The moving half of a drone arm's sideways fold, carrying the outer tube. Datum: on the tube's axis, abreast of the pivot; x outward, y toward the pivot, z up.

- Pivot: upright M5 bolt at (0, 28), in a fork open from z = -10.1 to 9.7, with a 15 x 1.2 mm nylon washer on each side. The nut presses a 13 mm bush up through the lower lug against the lower washer. The fork's back wall, x = -10, must stop the fold at 115 degrees.
- Fixed half's end face: x = 35, a ring from 36 to 42 mm across, slotted toward +y for the fork, and set back 0.3 mm between z = -15 and 15 so that only its top and bottom bear.
- Locking sleeve: begins at x = 21 with a thread that leaves 42 mm clear; 42 mm bore from x = 53 to 75, then a shoulder down to 37.4 mm that pulls inward with 850 N. It backs off 15 mm outward. O-ring 37.5 x 2.5 against dust.
- Tube: 32 mm outside, starting at x = 42.
- A 15.6 x 8.2 mm plug must pass; leads bend here when folded.
- Loads: 104 N upward at x = 417; folded, 150 N sideways there.
- 1,200 a year.

Folded, the sideways push bends the tongue that reaches the pivot with 150 N x 400 mm = 60 N m. The fork limits its height to 18 mm, and the sleeve and lead passage leave 9 mm of thickness. That gives 247 MPa, too near the yield of 6061, so the part is milled from 7075.

The tongue cranks out to a knuckle of 9.5 mm radius. Shallow seats hold the washers, which leave 0.4 mm of play in the fork for the bush to take up. A heel on the knuckle meets the back wall at 115 degrees. The inner corner is rounded to 14 mm as a saddle for the leads.

The barrel is 37 mm across. A 41.9 mm land at the joint widens the contact; without it only two strips 0.5 mm wide, at top and bottom, would meet the fixed face. Two more lands centre the sleeve, and the outer one takes its shoulder and holds the O-ring's groove.

The tube's socket is 41 mm deep, with rivet holes top and bottom. A 19 mm bore passes the plug, whose diagonal is 17.6 mm.

CAD program (OpenSCAD, mm):

```openscad
// Hinge arm. The moving half: tube socket, lands and collar for the sleeve, and the cranked tongue whose heel ends the fold.

$fn = 96;
eps = 0.01;

LEAD_IN = 0.4;
TUBE_SEAT_D = 32.06;  // for tube that is bought ground to h9, with room for the adhesive
RIVET_HOLE_D = 3.3;
HINGE_SIDE = 28;
FOLD_ANGLE = 115;
SPLIT = 35;
TONGUE_H = 18;
TONGUE_IN = 9.5;
TONGUE_CRANK_IN = 8;
TONGUE_CRANK_OUT = 17;
TONGUE_R = 3.5;
TONGUE_SADDLE_R = 14;  // the leads lie on it when the arm is folded
KNUCKLE_R = 9.5;
HEEL = 10;  // heel and tongue bear 150 N at x = 417
HEEL_FROM = 6.5;
HEEL_TO = 10.5;
WASHER_SEAT_D = 14.9;
WASHER_SEAT = 0.5;
HINGE_BORE = 5.1;
BARREL_D = 37;
BARREL_END = 83;
TUBE_SEAT = 42;
CABLE_BORE = 2 * TONGUE_IN;
CABLE_FUNNEL = 3.5;
TUBE_RIVET_X = 62;
COLLAR_D = 41.9;
COLLAR_FROM = 67;
COLLAR_TO = 75;
LANDS = [[SPLIT, 38], [53, 56], [COLLAR_FROM, COLLAR_TO]];
ORING_BORE = 37.5;
ORING_GROOVE_W = 3.4;
ORING_X = (COLLAR_FROM + COLLAR_TO) / 2;

r = BARREL_D / 2;
bore = CABLE_BORE / 2;
seat = TUBE_SEAT_D / 2;
groove = [ORING_X - ORING_GROOVE_W / 2, ORING_X + ORING_GROOVE_W / 2];

function polar(radius, angle) = radius * [cos(angle), sin(angle)];

// A point of the plan, turned about the origin.
function turned(point, angle) =
    point[0] * polar(1, angle) + point[1] * polar(1, angle + 90);

function at_knuckle(x, y, angle) = turned([x, y], angle) + [0, HINGE_SIDE];

// The arc that rounds corner p on the way from a to b.
function fillet(a, p, b, radius, steps = 20) =
    let (
        u = (a - p) / norm(a - p),
        v = (b - p) / norm(b - p),
        half = acos(u * v) / 2,
        centre = p + (u + v) / norm(u + v) * radius / sin(half),
        start = p + u * radius / tan(half) - centre,
        from = atan2(start[1], start[0]),
        sweep = sign(cross(-u, v)) * (180 - 2 * half)
    )
    [for (i = [0:steps]) centre + polar(radius, from + sweep * i / steps)];

// A round feature along x.
module rod_x(d, x0, x1) {
    translate([x0, 0, 0])
        rotate([0, 90, 0])
            cylinder(d = d, h = x1 - x0);
}

// Revolves (length, radius) points about x.
module turn_x(profile) {
    rotate([0, 90, 0])
        rotate_extrude()
            polygon([for (p = profile) [p[1], p[0]]]);
}

module barrel() {
    difference() {
        union() {
            rod_x(BARREL_D, SPLIT, BARREL_END);
            for (land = LANDS)
                rod_x(COLLAR_D, land[0], land[1]);
        }
        // the tongue's back runs on through the first land
        translate([SPLIT - eps, r, -COLLAR_D / 2])
            cube([LANDS[0][1] - SPLIT + 2 * eps, r, COLLAR_D]);
        turn_x([
            [groove[0], ORING_BORE / 2], [groove[0], COLLAR_D],
            [groove[1], COLLAR_D], [groove[1], ORING_BORE / 2]
        ]);
        turn_x([
            [SPLIT - eps, 0], [SPLIT - eps, bore],
            [TUBE_SEAT - CABLE_FUNNEL, bore], [TUBE_SEAT, bore + CABLE_FUNNEL],
            [TUBE_SEAT, seat], [BARREL_END - LEAD_IN, seat],
            [BARREL_END, seat + LEAD_IN], [BARREL_END + eps, seat + LEAD_IN],
            [BARREL_END + eps, 0]
        ]);
    }
}

module tongue() {
    heel = [for (along = [HEEL_TO, HEEL_FROM]) at_knuckle(HEEL, -along, 180 - FOLD_ANGLE)];
    belly = at_knuckle(KNUCKLE_R, 0, 215);
    root_in = [SPLIT + eps, TONGUE_IN];
    root_out = [SPLIT + eps, r];

    translate([0, 0, -TONGUE_H / 2])
        linear_extrude(TONGUE_H)
            polygon(concat(
                fillet(belly, [TONGUE_CRANK_IN, TONGUE_IN], root_in, TONGUE_SADDLE_R),
                [root_in, root_out],
                fillet(root_out, [TONGUE_CRANK_OUT, r], heel[0], TONGUE_R),
                heel,
                [for (angle = [80:2.5:215]) at_knuckle(KNUCKLE_R, 0, angle)]
            ));
}

difference() {
    union() {
        barrel();
        tongue();
    }
    translate([0, HINGE_SIDE, 0]) {
        for (side = [0, 1])
            mirror([0, 0, side])
                translate([0, 0, TONGUE_H / 2 - WASHER_SEAT])
                    cylinder(d = WASHER_SEAT_D, h = WASHER_SEAT + eps);
        cylinder(d = HINGE_BORE, h = 2 * TONGUE_H, center = true);
    }
    translate([TUBE_RIVET_X, 0, 0])
        cylinder(d = RIVET_HOLE_D, h = 2 * BARREL_D, center = true);
}
```
